Crews change a lander's battery by sliding a 100 kg housing, a Ø270 mm tube with a painted and anodised surface, in from the side on to cradles whose seats lie 25 mm above the deck, and this part carries it on the way in. Measured outward from the lander's centre, the last cradle ends at 280 mm, the frame's edge lies at 660 mm and nothing may reach past 680 mm; the deck is 12 mm plastic with Ø9 mm holes on a 50 mm grid, which lie 25 mm to either side of the tube's line, and a block that stops the housing later stands on the part, held by two M12 screws that pass down into the frame at 575 mm, 25 mm either side of that line. Four are needed a year, and they stay in sea water with the lander.

The top must be level with the cradles' seats, so the runner is 25 mm thick. HDPE slides well under a wet tube and is softer than its coating. A plain rectangle is enough: bar sawn to 370 mm, 100 mm wide.

It runs from 290 to 660 mm. The 10 mm gap to the cradle is too short for the tube's end to drop into, and the outer end carries the housing as soon as it comes over the frame's edge.

Two M8 screws come up through the deck's grid into tapped holes at 350 and 500 mm, one on each side. The tube touches only the middle line, so the holes lie clear of it. An M8 × 35 screw with a 2 mm washer reaches 21 mm into the runner and stays 4 mm below its top.

Two Ø13.5 mm holes at 575 mm let the stop's screws through, so they clamp the runner as well.

The model, in CadQuery:

```python
"""Runner. Level with the cradles' seats, and out over the side rail; x is that of the frame."""

import cadquery as cq

BOTH = (-1, 1)
CLEAR = {3: 3.4, 4: 4.5, 5: 5.5, 6: 6.6, 8: 9, 12: 13.5, 16: 17.5}

TUBE = 60
HALF = 660  # middle of the frame to its outer faces
INNER = HALF - TUBE
FRAME_FOOT = 60
BASE = FRAME_FOOT + TUBE
STOP_TAB_HOLE = 25
GRID = 50
BATTERY_D = 270
BATTERY_Z = 280
RUNNER_W = 100
RUNNER_X = 290
RUNNER_SCREWS = ((350, -25), (500, 25))
RUNNER_THREAD = 8
END_STOP_SCREWS = [(INNER - STOP_TAB_HOLE, s * GRID // 2) for s in BOTH]

CRADLE_CENTRE = BATTERY_Z - BASE
RUNNER_T = CRADLE_CENTRE - BATTERY_D / 2
length = HALF - RUNNER_X
width = RUNNER_W
thickness = RUNNER_T
middle = (HALF + RUNNER_X) / 2

result = (
    cq.Workplane("XY")
    .center(middle, 0)
    .rect(length, width)
    .extrude(thickness)
    .faces(">Z")
    .workplane(origin=(0, 0, thickness))
    .pushPoints(END_STOP_SCREWS)
    .hole(CLEAR[12])
    .pushPoints(RUNNER_SCREWS)
    .hole(RUNNER_THREAD)
)
```
